- Job: trips slotted position sensors as a carriage passes them.
- Datum: the carriage table's side face at y 0, outwards positive; z from the axis's mounting face; x along the travel, from the carriage's middle.
- Fixing: M2.5 threads in the side face at x ±3.5, z 46.3, for button heads of 4.7 mm. A notch in the surrounding cap is 18.8 mm wide and reaches up to z 49.3.
- Sensors: their slot is centred at y 4.5. The flag must cover it at least 8 mm along x, and down to z 34.
- Room: nothing beyond y 7.8 or below z 24, where bolt heads pass.
- It stands out in the open and gets knocked by hands and tools; it should spring back.
- 1,200 a year.

A knock must not leave the flag bent into a sensor. It is cut from 0.8 mm C45 sheet, bent while soft, then hardened, spring tempered and blackened. Laser cutting needs no die of its own at 1,200 a year.

The upper part lies flat on the table's side. It is 18 mm wide and ends at z 49, inside the cap's notch, with two 2.9 mm holes for the screws.

Two bends of 1.2 mm inside radius step the blade outwards, so it lies from y 4.1 to 4.9, centred in the sensor's slot. The step sits at z 41.8, below the screw heads, and leaves them free for a key.

The blade is 9 mm wide and reaches down to z 32. That covers the sensor with 1 mm to spare in width and 2 mm in depth, and stays 8 mm above the bolt heads.

CAD program (OpenSCAD, mm):

```openscad
// Sensor flag. y = 0 lies on the table's side, and outwards is -y here; the blade is stepped out to lie in the sensor's slot.

$fn = 96;
eps = 0.01;

CLEARANCE_2_5 = 2.9;
WIDTH = 44;
TABLE_LOW = 43.7;
FLAG_T = 0.8;
FLAG_R = 1.2;
FLAG_L = 18;
FLAG_TOP = 49;
FLAG_W = 9;
FLAG_STEP_Z = 41.8;
FLAG_OFFSET = 4.1;
FLAG_LOW = 32;
FLAG_CORNER_R = 0.5;
FLAG_SCREWS = [[-3.5, 46.3], [3.5, 46.3]];

// Points of an arc, from angle a to angle b.
function arc(centre, radius, a, b, steps = $fn / 4) =
    [for (i = [0:steps]) let (w = a + (b - a) * i / steps) centre + radius * [cos(w), sin(w)]];

module bored(places, d, depth) {
    for (p = places)
        translate([p[0], eps, p[1]])
            rotate([90, 0, 0])
                cylinder(d = d, h = depth + 2 * eps);
}

module flag_outline(low) {
    offset(r = -FLAG_CORNER_R) offset(r = 2 * FLAG_CORNER_R) offset(delta = -FLAG_CORNER_R)
        union() {
            translate([-FLAG_W / 2, low])
                square([FLAG_W, FLAG_TOP - low]);
            translate([-FLAG_L / 2, TABLE_LOW])
                square([FLAG_L, FLAG_TOP - TABLE_LOW]);
        }
}

// The bent sheet from its side, as [y, z].
module side() {
    t = FLAG_T;
    r = FLAG_R;
    step = FLAG_STEP_Z;
    upper = [-t - r, step + r];
    lower = [-FLAG_OFFSET + r, step - t - r];
    polygon(concat(
        [[0, FLAG_TOP], [-t, FLAG_TOP]],
        arc(upper, r, 0, -90),
        arc(lower, r + t, 90, 180),
        [[-t - FLAG_OFFSET, FLAG_LOW], [-FLAG_OFFSET, FLAG_LOW]],
        arc(lower, r, 180, 90),
        arc(upper, r + t, -90, 0)
    ));
}

module flag() {
    difference() {
        intersection() {
            rotate([90, 0, 90])
                linear_extrude(FLAG_L + 2 * eps, center = true)
                    side();
            rotate([90, 0, 0])
                linear_extrude(2 * WIDTH, center = true)
                    flag_outline(FLAG_LOW);
        }
        bored(FLAG_SCREWS, CLEARANCE_2_5, FLAG_T);
    }
}

flag();
```
